- Purpose: holds the outer ring of a crossed roller bearing level with its inner ring, at the root of a robot's forearm, and lets old grease out.
- Datum: the collar's front face, flat from 117 diameter outward.
- The outer ring, 120 outside, must sit 15 above the datum nominally. The true height is measured on each robot and has to be matched within 0.01.
- Around it: a housing bore of 120.
- Inside it: screw heads that reach 109 diameter and stand 1 above the datum, and a turning shoulder of 91.
- Grease outlet: one M10 plug hole through the housing wall, centred 11 above the datum. Grease comes from inside the ring.
- Clamped lengthwise with about 50 kN.
- 300 a year, each fitted to its own robot.

Height is the only critical size, so this is a plain ring that can be faced to the measured figure: 15 nominal, turned from 6061 tube. Aluminium is enough. The smallest contact, on the collar between 117 and 119.3, is 427 mm², and 50 kN presses on it with 117 MPa. Pressed evenly, the same load would shorten the ring by about 0.008: 31 MPa over 9 mm of its height and 47 MPa over the groove's 6 mm, at 69 GPa. But the contact lies outside the wall that the groove leaves, 111 to 116.9, so this wall bends as well. With the load 2.1 off the wall's middle, bending can add as much as 0.025 and bring the wall to 250 MPa, which 6061-T6 still bears at 276. Together that can be well over the 0.01 allowed. So the housing must first be tightened on a trial ring, to gauge how far the bearing's outer ring sinks toward the collar; each ring is then faced that much over its measured height.

The outside is 119.9, which drops into the housing's bore without locating there. The bore of 111 clears the screw heads by 1 mm all round and still supports the bearing's outer ring.

For the grease, a groove 6 wide and 1.5 deep runs round the outside, centred 9 up, where it meets the plug hole. Four 4 mm holes, 90° apart, feed it from inside, so the ring may be fitted at any angle. Edges are chamfered only 0.3, to keep the narrow seat.

The part in CadQuery (millimetres):

```python
"""Bearing spacer. The brief's datum, the collar's front face, is z = 194 here; z runs from it toward the bearing."""

from math import cos, radians, sin
import cadquery as cq


def polar(radius, angle):
    return radius * cos(radians(angle)), radius * sin(radians(angle))


def radial(radius, angle, z):
    """The plane that touches a cylinder about z at that angle and station."""
    return cq.Plane((*polar(radius, angle), z), (0, 0, 1), (*polar(1, angle), 0))


COLLAR_BEARING = (80, 120, 16)
COLLAR_FACE = 194
COLLAR_BEARING_Z = 209
RING_SHOULDERS = (91, 111)
SPACER_D, SPACER_GROOVE, SPACER_GROOVE_Z = COLLAR_BEARING[1] - 0.1, (6, 1.5), 203  # the groove, wide and deep
SPACER_WAYS = [radial(SPACER_D / 2, angle, SPACER_GROOVE_Z) for angle in (-30, 60, 150, 240)]


def groove(d, z, wide, deep):
    """A groove in a pilot of that diameter."""
    return cq.Workplane("XY", origin=(0, 0, z)).circle(d / 2 + 0.5).circle(d / 2 - deep).extrude(wide)


spacer = (
    cq.Workplane("XY", origin=(0, 0, COLLAR_FACE))
    .circle(SPACER_D / 2)
    .circle(RING_SHOULDERS[1] / 2)
    .extrude(COLLAR_BEARING_Z - COLLAR_FACE)
    .edges("%CIRCLE")
    .chamfer(0.3)
    .cut(groove(SPACER_D, SPACER_GROOVE_Z - SPACER_GROOVE[0] / 2, *SPACER_GROOVE))
)
for way in SPACER_WAYS:
    spacer = spacer.cut(cq.Workplane(way).circle(4 / 2).extrude(-5))

result = spacer
```
